150 a year of this one: the pulling member of a gas-loaded cylinder that supports a robot's shoulder.

Take the end inside the piston as zero. The piston is 40 mm long with an M36×2 thread for 35 mm, and a 33 × 3 mm seal ring has to sit in its last 5 mm. The eye that pulls the arm starts at 780 mm and has an M36×2 thread 46 mm deep. Between the two, a gland with a 50 mm guide and two rod seals slides along the piece for a stroke of 492 mm.

The pull follows the oil pressure on 7,540 mm²: 75 kN at rest, up to 151 kN at 200 bar. It never pushes. Dust and hose water reach the part outside the gland.

It only pulls, so buckling doesn't matter and the necks beside the threads decide. They are 32.8 mm across, 845 mm², so 151 kN gives 178 MPa. Because that load rises and falls with every arm movement, I use 42CrMo4, but the steel alone leaves no margin for fatigue. A swing from 75 to 151 kN is ±41 MPa on a thread's 915 mm², and a cut M36 thread lasts at about ±42 MPa. So both threads must be rolled in bar that is already tempered, which raises that to about ±70 MPa. Square corners can multiply the necks' own ±45 MPa by three or more, so both corners of each neck have a 1 mm radius. That holds the factor to about 2.7, or ±120 MPa, where this steel bears well over ±200 MPa.

The body is 49.94 mm across, a sliding fit in the 50 mm guide, and 740 mm long between its shoulders. The piston and the eye tighten against those shoulders. At the piston end the 5 mm neck also holds the seal ring, on the 3 mm that stay flat between the radii; at the other it lets the thread run out. There the radius is 34.8 mm across at the shoulder and the mouth of a plain M36×2 thread only 33.8 mm, so I ask the eye's designer for a 36 mm countersink.

It's turned from quenched and tempered bright bar, thread-rolled at both ends, ground and hard-chromed 20 µm, masked where no chrome is wanted. The chrome gives the seals a hard surface that dust and water don't spoil. Edges have 1.5 mm chamfers.

CAD program (FreeCAD, mm):

```python
"""Piston rod."""

import FreeCAD as App
import Part
from FreeCAD import Vector
from math import sqrt

PLAY = 0.06  # off the diameter of a spigot or a sliding shaft
EYE_STUD = 42
NECK_RADIUS = 1  # in both corners of each neck, against fatigue; the seal ring keeps a flat of 3
CHAMFER = 1.5

STUD_RADIUS = 36 / 2
ROD_RADIUS = (50 - PLAY) / 2
ROOT_RADIUS = 32.8 / 2
NECK_WIDTH = 5

# Shoulders of the rod and its full length, from z = 0 up
Z_LOW = 40
Z_HIGH = Z_LOW + 740
LENGTH = Z_HIGH + EYE_STUD


def lines(*points):
    """Straight edges through points (r, z)."""
    return Part.makePolygon([Vector(r, 0, z) for r, z in points]).Edges


def neck(z0, z1):
    """The root of a neck from z0 up to z1, with both corners rounded."""
    r, c = ROOT_RADIUS, NECK_RADIUS
    m = c * (1 - sqrt(0.5))
    low = Part.Arc(Vector(r + c, 0, z0), Vector(r + m, 0, z0 + m), Vector(r, 0, z0 + c))
    high = Part.Arc(Vector(r, 0, z1 - c), Vector(r + m, 0, z1 - m), Vector(r + c, 0, z1))
    return [low.toShape()] + lines((r, z0 + c), (r, z1 - c)) + [high.toShape()]


neck_edge = ROOT_RADIUS + NECK_RADIUS

edges = lines(
    (neck_edge, Z_HIGH + NECK_WIDTH),
    (STUD_RADIUS, Z_HIGH + NECK_WIDTH),
    (STUD_RADIUS, LENGTH - CHAMFER),
    (STUD_RADIUS - CHAMFER, LENGTH),
    (0, LENGTH),
    (0, 0),
    (STUD_RADIUS - CHAMFER, 0),
    (STUD_RADIUS, CHAMFER),
    (STUD_RADIUS, Z_LOW - NECK_WIDTH),
    (neck_edge, Z_LOW - NECK_WIDTH),
)
edges += neck(Z_LOW - NECK_WIDTH, Z_LOW)
edges += lines(
    (neck_edge, Z_LOW),
    (ROD_RADIUS - CHAMFER, Z_LOW),
    (ROD_RADIUS, Z_LOW + CHAMFER),
    (ROD_RADIUS, Z_HIGH - CHAMFER),
    (ROD_RADIUS - CHAMFER, Z_HIGH),
    (neck_edge, Z_HIGH),
)
edges += neck(Z_HIGH, Z_HIGH + NECK_WIDTH)

profile = Part.Face(Part.Wire(edges))
result = profile.revolve(Vector(0, 0, 0), Vector(0, 0, 1), 360)
Part.show(result)
```
